Design the part that keeps twelve bearing rollers apart inside a gear disc. Number needed: 2,000 a year.

The rollers are 2.5 mm in diameter and 7 long. They run between an eccentric of 7.998 mm and the disc's bore of 13 mm, in grease, with the shaft at 3,000 rpm. The disc is 7.4 mm wide, with a loose flat washer at each side. Use the eccentric's own axis as datum.

Mind the assembly. The part goes down over the shaft first, past lands of 9.498 mm whose centre is 0.6 mm off the datum. Only then are the rollers put in, from outside, standing upright, before the disc comes down over them. The part carries no gear load, only the push of the rollers.

The rollers go in last and from outside, so a closed cage with windows is awkward. I make a comb: one thin rim with twelve open slots above it. The greased rollers stand on the rim until the disc closes over them.

Brass C360 slides well on steel and cuts cleanly. The comb is turned and slotted on the end of a slug, then parted off.

The shaft's lands reach 4.75 + 0.6 = 5.35 mm from the datum, so a bore of 11 mm passes them with 0.15 to spare. The outside is 12.9 mm, 0.1 under the disc's bore, which guides it. The rim is 0.35 mm thick, which makes the cage 7.35 high in a disc of 7.4.

The slots are 2.56 mm wide, for 0.06 of play. The fingers between them are then 0.3 mm at their narrowest, enough to space rollers. Without a cage only thirteen rollers would fit, so it costs just one.

The model, in CadQuery:

```python
"""Roller cage."""

import cadquery as cq

DISC_BORE, NEEDLES, NEEDLE_D, NEEDLE_L = 13, 12, 2.5, 7  # the row of rollers: C 7.4 kN against a load of 0.87 kN, L10 6500 h, at 3000 rpm and the reducer's rated output of 15 N m; C0 6.8 kN against 2.6 to 3.4 kN at its momentary 45 N m
CAGE_BORE = 11
CAGE_RIM = 0.35
CAGE_PLAY = 0.1
SLOT_PLAY = 0.06


ECCENTRIC_ROW = (DISC_BORE, CAGE_BORE, NEEDLES, NEEDLE_D, NEEDLE_L)


def comb(raceway, bore, rollers, d, length):
    cage = (
        cq.Workplane("XY")
        .circle((raceway - CAGE_PLAY) / 2)
        .circle(bore / 2)
        .extrude(CAGE_RIM + length)
    )
    slot = (
        cq.Workplane("XY")
        .box(d, d + SLOT_PLAY, length, centered=(True, True, False))
        .translate(((raceway + bore) / 4, 0, CAGE_RIM))
    )
    for k in range(rollers):
        cage = cage.cut(slot.rotate((0, 0, 0), (0, 0, 1), k * 360 / rollers))
    return cage


result = comb(*ECCENTRIC_ROW)
```
